Design the stub shaft that carries the right end of a tilting cradle and lets a clamp hold its angle. Measure outward from the cradle's outer face.

- From -28 to 0: cradle hub, bore 25 mm, with a keyway for an 8 x 7 mm key.
- On the hub's face: a 1 mm shim, 35 mm outside, that sets the end play.
- From 8 to 17: ball bearing 30 x 47 x 9, whose outer ring rests against a shoulder on its inward side. The shaft must push the inner ring inward.
- From 16.5 to 38.5: a slit clamp collar, bore 60 mm.

The shaft goes in from outside, after the cradle is in place. It bears 470 N across and passes 65 N·m from collar to hub. It turns only by hand, through 90 degrees. Yearly need: 200.

Every diameter grows outward, so the shaft enters from one side. It is turned from C45 and its keyway is milled.

The hub end is 24.97 mm, a hand push fit, and an 8 x 25 mm keyway carries the torque. 65 N·m is 5.2 kN at the key, or about 100 MPa on its flank. The end stops 1.5 mm short of the hub's inner face, so a washer under an M6 end screw bears on the hub and draws the shaft against the shim.

The bearing seat is 30.01 mm for a light press. Behind it a 33 mm collar, 2 mm long, touches only the inner ring.

The drum is 59.95 mm across and 19 mm long. With 0.05 mm of play the collar has little to close before it grips, and its large radius turns modest friction into torque.

The part in CadQuery (millimetres):

```python
"""Right trunnion."""

import cadquery as cq

EDGE = 0.5  # lead-in chamfer
SLIP = 0.03  # off a shaft that is pushed in by hand
SEAT = 0.01  # on a trunnion's bearing seat: k5
END_GAP = 0.5  # a shaft ends short of its hub, so that the end screw draws tight
PITCH = {4: 0.7, 5: 0.8, 6: 1, 8: 1.25, 10: 1.5}
CORE = {4: 3.3, 5: 4.2, 6: 5, 8: 6.8, 10: 8.5}  # tap drills
KEYS = {4: (4, 2.5, 1.8), 5: (5, 3, 2.3), 8: (7, 4, 3.3), 10: (8, 5, 3.3)}  # DIN 6885, by width: height, depth in the shaft, depth in the hub
END_THREAD = 15
SIDE_T = 10
TILT_BEARING = (30, 47, 9)  # 6906
SEAT_DEPTH = 8.5
SIDE_GAP = 6.5
HUB_L = 28
HUB_BORE, HUB_KEY = 25, (8, 25)  # the key's width and length; it bears the clamp's 65 N m
TRUNNION_COLLAR, COLLAR_L = 33, 2  # it touches the inner ring only
SHIM_T = 1
DRUM_D, DRUM_L, DRUM_PLAY = 60, 19, 0.05


def stepped(start, *steps, edge=EDGE):
    """Points (r, z) of a stepped shaft; a step is (diameter, where it ends). Its outer corners are chamfered."""
    points = []
    for k, (d, end) in enumerate(steps):
        for z, way, other in ((steps[k - 1][1] if k else start, 1, k - 1), (end, -1, k + 1)):
            drop = (d - steps[other][0]) / 2 if 0 <= other < len(steps) else 2 * edge
            c = round(max(0, min(edge, 0.5 * drop)), 1)
            points += [(d / 2 - c, z), (d / 2, z + way * c)][::way] if c else [(d / 2, z)]
    return points


SEAT_FLOOR = SIDE_GAP + SIDE_T - SEAT_DEPTH
SEAT_END = SEAT_FLOOR + TILT_BEARING[2]
TRUNNION_SEAT = [(TILT_BEARING[0] + SEAT, SEAT_END), (TRUNNION_COLLAR, SEAT_END + COLLAR_L)]
RIGHT_TRUNNION = stepped(END_GAP + SHIM_T - HUB_L, (HUB_BORE - SLIP, SHIM_T), *TRUNNION_SEAT, (DRUM_D - DRUM_PLAY, SEAT_END + COLLAR_L + DRUM_L))
HUB_KEYWAY = (HUB_BORE, HUB_KEY, SHIM_T - HUB_L / 2)


def half_section(outside):
    """The section to revolve about Z, between an outline and the axis."""
    return cq.Workplane("XZ").polyline([*outside, (0, outside[-1][1]), (0, outside[0][1])]).close()


def key_floor(shaft, key, middle):
    """The floor of a keyway, on the +x side of a shaft along Z."""
    return cq.Plane(origin=(shaft / 2 - KEYS[key[0]][1], 0, middle), xDir=(0, 0, 1), normal=(1, 0, 0))


def keyway(shaft, key, middle):
    return cq.Workplane(key_floor(shaft, key, middle)).slot2D(key[1], key[0])


def blind_thread(d, depth):
    """The section of a tapped hole below z = 0: thread, run-out and the drill's point."""
    drilled = depth + 1.5 * PITCH[d]
    return half_section([(0.01, -drilled - 0.3 * CORE[d]), (CORE[d] / 2, -drilled), (CORE[d] / 2, -depth), (d / 2, -depth), (d / 2, 0)])


def tapped(d, depth):
    return blind_thread(d, depth).revolve(360, (0, 0, 0), (0, 1, 0))


end_hole = tapped(6, END_THREAD).rotate((0, 0, 0), (1, 0, 0), 180).translate((0, 0, RIGHT_TRUNNION[0][1]))

shaft = (
    half_section(RIGHT_TRUNNION)
    .revolve(360, (0, 0, 0), (0, 1, 0))
    .cut(keyway(*HUB_KEYWAY).extrude(HUB_BORE))
    .cut(end_hole)
)

result = shaft
```
